Under the flame of a kerosene lantern, a small vessel must hold the wick tube, carry the wick-raising shaft and return creeping fuel to the tank. Its datum is the flat underside of the deck that will be welded on top, which has a hood of 11.6 mm inside radius and 4.25 mm inside height over the wick wheels, and air holes that begin 16.25 mm from the axis: the tank's socket has a bore of 12.15 mm radius from 10.85 to 18.85 mm below and is open underneath; the wick tube, 17.2 by 2.9 mm, passes through on the axis; and the 2.5 mm shaft lies level 1.35 mm below, 5 mm to one side of the tube's middle, and comes from above with two 9.6 mm wheels already fixed 3.5 mm either side of its centre. Only finger loads act, in kerosene, and 100,000 cups are made each year.

A drawn cup with a flange suits every neighbour. It is 0.4 mm DC01 steel, tinned against the fuel.

The outside radius of 12 mm slips into the socket with 0.15 mm of play, and still leaves about 1 mm round the wheels' corners. The bottom lies 17.35 mm below the deck, inside the socket. It has a close slot for the wick tube, which is staked there, and two 2 mm holes that drain what creeps past the wheels.

The shaft cannot be threaded through closed holes with its wheels on. Its bearings are therefore notches, 2.7 mm wide and open at the top, cut when the cup is trimmed. The deck closes them and leaves 0.1 mm above and below the shaft.

The flange reaches a radius of 15.8 mm. That gives the welds room and stops 0.45 mm short of the deck's air holes.

The part in CadQuery (millimetres):

```python
"""Burner cup, upright on the z axis. The underside of the deck, the brief's datum, lies at z = 71.85."""

import cadquery as cq

sheet = 0.4
light_wire = 2.5  # wick shaft
socket_r = 12.15
socket_top = 61
wick_t = 2
wick_room = (16.4, 2.1)
shaft_z = 70.5
shaft_play = 0.1
cup_r, cup_bottom, cup_top = socket_r - 0.15, 54.5, shaft_z + light_wire / 2 + shaft_play  # the cup slips into the socket
rim_r = 15.8
bottom_bend, rim_bend = 1, 1.2  # radii on the inside of the cup
drain_d, drain_at = 2, 6
gallery_r = 29.5
wheel_d = 9.6
wheel_bite = 0.8
shaft_y = wick_t / 2 + wheel_d / 2 - wheel_bite
shaft_bearing = light_wire + 2 * shaft_play
notch_length = 14

wick_tube_outside = (wick_room[0] + 2 * sheet, wick_room[1] + 2 * sheet)

# A round pressing
cup = (
    cq.Workplane("XZ")
    .moveTo(0, cup_bottom + sheet)
    .lineTo(cup_r - sheet - bottom_bend, cup_bottom + sheet)
    .tangentArcPoint((bottom_bend, bottom_bend))
    .lineTo(cup_r - sheet, cup_top - rim_bend)
    .tangentArcPoint((rim_bend, rim_bend))
    .lineTo(rim_r, cup_top)
    .lineTo(rim_r, cup_top - sheet)
    .lineTo(cup_r - sheet + rim_bend, cup_top - sheet)
    .tangentArcPoint((sheet - rim_bend, sheet - rim_bend))
    .lineTo(cup_r, cup_bottom + sheet + bottom_bend)
    .tangentArcPoint((-bottom_bend - sheet, -bottom_bend - sheet))
    .lineTo(0, cup_bottom)
    .close()
    .revolve(360, (0, 0, 0), (0, 1, 0))
)

wick_slot = (
    cq.Workplane("XY")
    .rect(*wick_tube_outside)
    .extrude(socket_top)
    .edges("|Z")
    .fillet(2 * sheet)
)

drains = (
    cq.Workplane("XY")
    .pushPoints([(0, drain_at), (0, -drain_at)])
    .circle(drain_d / 2)
    .extrude(socket_top)
)

shaft_notch = (
    cq.Workplane("YZ")
    .center(shaft_y, shaft_z + (notch_length - shaft_bearing) / 2)
    .slot2D(notch_length, shaft_bearing, 90)
    .extrude(gallery_r, both=True)
)

result = cup.cut(wick_slot).cut(drains).cut(shaft_notch)
```
